- This part carries the rear axle's bulkhead behind a robot's battery bay and passes the motor leads out to the wheels.
- Datum: r is the distance behind the robot's middle, x is across, z is up from the ground.
- In front: the bay's 3 mm end wall, rear face at r 119.5, with an opening for the leads 88 mm wide from z 76 to its top. Below: a 1.5 mm floor sheet, top face at z 62.5. Above: a deck at z 170.5.
- Behind: a bulkhead 24 mm thick, front face at r 186, with six M4 screws at x ±40, z 70.5, 90 and 155, and a window for the harness 66 mm wide from z 82 to 160.
- The wheels' suspension arms leave 108 mm of width.
- Inside, on the left, a relay 28 x 40 x 44 mm with M4 at r 145 and 169, z 130. On the right, a resistor 26 x 42 x 49 mm, same r, z 131.
- Motor leads leave on both sides at r 150, z 88, each held by an M4 clip at r 128, z 100. The harness leaves rearward at x 0, z 113 and 135. All grommets need 16 mm holes.
- Load: 600 N upward at r 200.
- 200 a year, used outdoors.

A U of 1.5 mm DC01 sheet does this with two bends: a rear face 100 mm wide for the bulkhead, and two sides that run forward to the end wall. It is laser-cut, welded to wall and floor, and powder coated with the frame.

- At the wall the load gives 600 N × 80.5 mm = 48 N m. Two sides 106.5 mm high and 1.5 mm thick carry that at about 9 MPa, so thicker sheet would only add weight.
- The top stays open under the deck, so relay and resistor can be lowered in and screwed on from outside through 4.5 mm holes.
- Six clinch nuts in the rear face take the bulkhead's screws, because nobody can hold loose nuts in there.
- Grommets in the 16 mm holes keep the leads off the sheet's edges. A pressed-in standoff beside each side hole holds the clip, so a pull on the lead stops there.

The part in CadQuery (millimetres):

```python
"""Rear neck. Here y is the distance r behind the robot's middle, so +x is the robot's left.
UNITS has the robot's own axes, x to the right and y forward; its screws are turned round to suit."""

import math
import cadquery as cq

WHEELBASE = 400
AXLE_Y = WHEELBASE / 2
FLOOR_Z, DECK_Z = 61, 172.5
SHEET, DECK_T = 1.5, 2  # each sheet is bent at an inside radius of its thickness
FRAME_TOP = DECK_Z - DECK_T
CLEAR = {2: 2.4, 3: 3.4, 4: 4.5, 5: 5.5}  # clearance holes
CLINCH = {3: (4.2, 6.3, 1.5), 4: (5.4, 7.9, 2)}  # self-clinching nuts: shank, body, height
STANDOFF_D = {3: 4.2, 4: 7.1}
SIDES = (1, -1)
WALL_Y = 119.5
NECK_X = 50
GROMMET_D, GROMMET_AT, END_GROMMET_Z = 16, (150, 88), (113, 135)  # for the motors' leads (r, z), and for the harness (z)
BLOCK_V = (-14, 10)  # the bulkhead's faces, counted from the axle
BULKHEAD_SCREW_X, BULKHEAD_SCREW_Z = 40, (70.5, 90, 155)
NECK_Y = AXLE_Y + BLOCK_V[0]
CLIP_HOLE = 12
CLIP_Y = 128
UNITS = {  # middle, and pitch of the screws
    "Brake relay": ((SHEET + 14 - NECK_X, -157, 130), 24),
    "Brake resistor": ((NECK_X - SHEET - 13, -157, 131), 24),
}

BULKHEAD_SCREWS = [(s * BULKHEAD_SCREW_X, z) for z in BULKHEAD_SCREW_Z for s in SIDES]


def neck():
    low, high = FLOOR_Z + SHEET, FRAME_TOP - SHEET
    outside = (
        cq.Workplane("XY", origin=(0, WALL_Y, low))
        .box(2 * NECK_X, NECK_Y - WALL_Y, high - low, centered=(True, False, False))
        .edges("|Z and >Y")
        .fillet(2 * SHEET)
    )
    inside = (
        cq.Workplane("XY", origin=(0, WALL_Y, low))
        .box(2 * (NECK_X - SHEET), NECK_Y - SHEET - WALL_Y, high - low, centered=(True, False, False))
        .edges("|Z and >Y")
        .fillet(SHEET)
    )
    return (
        outside.cut(inside)
        .copyWorkplane(cq.Workplane("XZ", origin=(0, NECK_Y, 0)))
        .pushPoints(BULKHEAD_SCREWS)
        .circle(CLINCH[4][0] / 2)
        .cutBlind(2 * SHEET)
        .copyWorkplane(cq.Workplane("XZ", origin=(0, NECK_Y, 0)))
        .pushPoints([(0, z) for z in END_GROMMET_Z])
        .circle(GROMMET_D / 2)
        .cutBlind(2 * SHEET)
    )


box = (
    neck()
    .copyWorkplane(cq.Workplane("YZ"))
    .pushPoints([GROMMET_AT])
    .circle(GROMMET_D / 2)
    .cutBlind(NECK_X + 1, both=True)
    .copyWorkplane(cq.Workplane("YZ"))
    .pushPoints([(CLIP_Y, GROMMET_AT[1] + CLIP_HOLE)])
    .circle(STANDOFF_D[4] / 2)
    .cutBlind(NECK_X + 1, both=True)
)
for (x, y, z), pitch in UNITS.values():
    box = (
        box.copyWorkplane(cq.Workplane("YZ"))
        .pushPoints([(-y + s * pitch / 2, z) for s in SIDES])
        .circle(CLEAR[4] / 2)
        .cutBlind(math.copysign(NECK_X + 1, -x))
    )

result = box
```
